We need the visible top of a wafer robot's column. Clean air flows down over it, so dust must find no screw recesses there. Heights count from the head plate's upper face, angles from the right.

- Head plate: 263.6 mm across; it centres the flange. M4 screws come up through it at radius 120, at 35, 145, 200, 240, 300 and 340°.
- Mast: 88.9 mm, turning and sliding. Its seal, 102 × 5 mm, lies on the head plate and must float 1 mm to every side.
- Covers: 266.7 mm outside, ending at −2.2 mm.
- Lift screw: its end, 17 mm across, rises to 2 mm, 93.5 mm behind the axis.
- Some tools hang the robot by this flange: M6 bolts on a 268 mm circle at 46.5° and every 90° on, M5 levelling screws at 43.5° likewise. The robot weighs 37 kg, and its arm tilts it with up to 34 N m.

Two people lift it into a 320 mm square well, so weight counts. Yearly need: 300.

The flange is held from below, by M4 threads that stop 2.2 mm under its top. No screw head or counterbore is left up there to gather dust; only the mounting threads are open.

It is 285 mm across. That leaves 5.5 mm of metal outside the M6 threads, overhangs the covers' upper edge by 9 mm, and keeps 17.5 mm to the well's walls. When the robot hangs, the worst bolt carries 37 × 9.81 / 4 + 34 / 0.268 = 218 N, which is little for M6 in 9 mm of thread.

Underneath, a register 2 mm deep fits over the head plate's rim. A recess of 104 × 5.2 mm gives the seal its float and 0.2 mm of height. Between the recess's 5 mm wall and the screws the flange is hollowed to a 4 mm skin, which clears the lift screw's end and saves 285 cm² × 0.67 cm × 2.7 g/cm³ = 0.5 kg.

It is milled from 6061-T6 plate, register and recess in one set-up so that they share an axis, and anodised black.

The model, in build123d:

```python
"""Top flange. It is screwed on from below, so that its top has no recess that gathers dust. Its lower edge lies on z = 0, and the head plate's upper face at z = 2."""

import math
from build123d import *

def polar(radius, angles):
    return [(radius * math.cos(math.radians(a)), radius * math.sin(math.radians(a))) for a in angles]


def bolt_circle(diameter, count, start=0):
    return polar(diameter / 2, [start + k * 360 / count for k in range(count)])


LEAD_IN = 0.4
COLUMN_D = 266.7
COVER_T = 1.5
FRAME_R = COLUMN_D / 2 - COVER_T
REGISTER = 2
HOLLOW_D = 222
TOP_D = 285
TOP_T = 12.7
TOP_BORE = 92
TOP_MOUNTS, TOP_JACKS = bolt_circle(268, 4, 46.5), bolt_circle(268, 4, 43.5)  # a robot that hangs by its flange is bolted, and levelled, by these
TOP_SKIN = 4
SEAL_WALL = 5
FLANGE_SCREWS = polar(120, (35, 145, 200, 240, 300, 340))
SEAL_D = 102
SEAL_ROOM = 5.2
SEAL_FLOAT = 1
DOWN = (Align.CENTER, Align.CENTER, Align.MAX)


def top(points, z=0):
    return [Pos(x, y, z) for x, y in points]


def under(points, z=0):
    return [Pos(x, y, z) * Rot(180, 0, 0) for x, y in points]


def drill(places, diameter, depth):
    """Plain holes, and tapped ones at their major diameter."""
    with Locations(*places):
        Cylinder(diameter / 2, depth, align=DOWN, mode=Mode.SUBTRACT)


def pad(sketch, z0, z1, mode=Mode.ADD):
    extrude(Pos(0, 0, z0) * sketch, amount=z1 - z0, dir=(0, 0, 1), mode=mode)


def pocket(sketch, z0, z1):
    pad(sketch, z0, z1, Mode.SUBTRACT)


def discs(diameter, points=((0, 0),)):
    with BuildSketch() as outline:
        with Locations(*points):
            Circle(diameter / 2)
    return outline.sketch


def stepped(start, outside, inside=(), zero=0, edge=LEAD_IN):
    """Half section of a turned piece, from start upward in steps of (diameter, up to), with its corners chamfered. Heights count from zero."""
    def flank(rows):
        heights = [start, *(z for _, z in rows)]
        return [Vector(d / 2, z - zero) for (d, z1), z0 in zip(rows, heights) for z in (z0, z1)]

    ring = flank(outside) + flank(inside or [(0, outside[-1][1])])[::-1]
    points = []
    for before, here, after in zip(ring[-1:] + ring, ring, ring[1:] + ring[:1]):
        a, b = here - before, after - here
        broken = here.X > 0 and a.cross(b).Z > 0 and min(a.length, b.length) > 2.4 * edge > 0
        points += [here - a.normalized() * edge, here + b.normalized() * edge] if broken else [here]
    with BuildSketch(Plane.XZ) as section:
        Polygon(*points, align=None)
    return section.sketch


def turn(*steps, **sizes):
    revolve(stepped(*steps, **sizes), Axis.Z)


def top_flange_hollow():
    return discs(HOLLOW_D) - discs(SEAL_D + 2 * (SEAL_FLOAT + SEAL_WALL))


with BuildPart() as flange:
    turn(0, [(TOP_D, TOP_T)], [(2 * FRAME_R, REGISTER), (SEAL_D + 2 * SEAL_FLOAT, REGISTER + SEAL_ROOM), (TOP_BORE, TOP_T)])
    pocket(top_flange_hollow(), REGISTER, TOP_T - TOP_SKIN)
    drill(top(TOP_MOUNTS, TOP_T), 6, 9)
    drill(top(TOP_JACKS, TOP_T), 5, 9)
    drill(under(FLANGE_SCREWS, REGISTER), 4, 8.5)

result = flange.part
```
